- It stops an operator from coupling a dispense head to a drum insert that is coded for another chemical.
- It sits on the head's round neck, 51.8 in diameter, in a groove 50 in diameter and 5.2 wide. It goes on from the neck's lower end.
- The head drops into a socket with a bore of 59.2, 14 deep. In the wall are two round notches of diameter 6, centred on the bore's edge and 135 degrees apart. Other chemicals have another angle.
- When the head is home, the groove's lower side is level with the bore's floor.
- A nut with 12 mm of thread then pulls the head down. It must not start on a wrong socket.
- Hand force only; NMP vapour and drips.
- 80 a year, with other angles to follow.

The code has to be easy to change, so it belongs on a small separate ring rather than on the head. I cut it from 5 mm PP sheet; a new code is then only a new cutting path.

The ring is 58.6 outside, 0.3 clear of the bore all round, and 50.2 inside. An 8 mm split lets it spring over the 51.8 neck into its groove.

Two round keys of 5.4, centred on the bore's edge 135 degrees apart, enter the 6 mm notches with 0.3 clearance all round. Each overlaps the socket's rim by 2.7. If one has no notch, the ring stays on the rim, 14 above its seat. The head sinks 0.2 further, by the ring's play in its groove, and the nut's 12 mm of thread then ends 1.8 short of the socket. The ring may turn in its groove, because only the angle between the keys carries the code.

The part in build123d (millimetres):

```python
"""Key ring."""

import math
from build123d import *

KEY_D, KEY_T, KEY_W, KEY_GROOVE, KEY_CODE = 59.2, 5, 6, 50, (60, 195)  # the angles of two keys tell NMP drums from others
KEYS = [(KEY_D / 2 * math.cos(math.radians(a)), KEY_D / 2 * math.sin(math.radians(a))) for a in KEY_CODE]
Z = Vector(0, 0, 1)
CUT = Mode.SUBTRACT


def pins(d, places, z0, z1, mode=Mode.ADD):
    with BuildSketch(Plane.XY.offset(z0)) as sketch:
        with Locations(*places):
            Circle(d / 2)
    extrude(sketch.sketch, z1 - z0, dir=Z, mode=mode)


def block(xs, ys, zs, mode=Mode.ADD):
    low, high = zip(*map(sorted, (xs, ys, zs)))
    with Locations(low):
        Box(*(b - a for a, b in zip(low, high)), align=Align.MIN, mode=mode)


def turn(*outline, mode=Mode.ADD):
    """Revolves an outline of (radius, height) about z."""
    with BuildSketch(Plane.XZ) as sketch:
        Polygon(*outline, align=None)
    revolve(sketch.sketch.faces(), Axis.Z, mode=mode)


def ring(outer, inner, z0, z1, mode=Mode.ADD):
    turn((inner / 2, z0), (outer / 2, z0), (outer / 2, z1), (inner / 2, z1), mode=mode)


PIECES = {}
SS304 = "stainless steel 304"


def title(make):
    return make.__name__.removeprefix("make_").replace("_", " ").capitalize()


def listed(entry):
    def enter(make):
        PIECES[title(make)] = entry if "bought" in entry else {"folder": make.__name__.removeprefix("make_"), **entry}
        return make
    return enter


def made(material=SS304, finish="stainless", **more):
    return listed({"material": material, "finish": finish, **more})


def split_ring(d, t):
    ring(d, KEY_GROOVE + 0.2, 0, t)
    block((-4, 4), (-d, 0), (0, t), CUT)  # split, to spring into the head's groove


@made("PP", "dark grey plastic")
def make_key_ring():
    with BuildPart() as part:
        split_ring(KEY_D - 0.6, KEY_T)
        pins(KEY_W - 0.6, KEYS, 0, KEY_T)
    return part.part


result = make_key_ring()
```
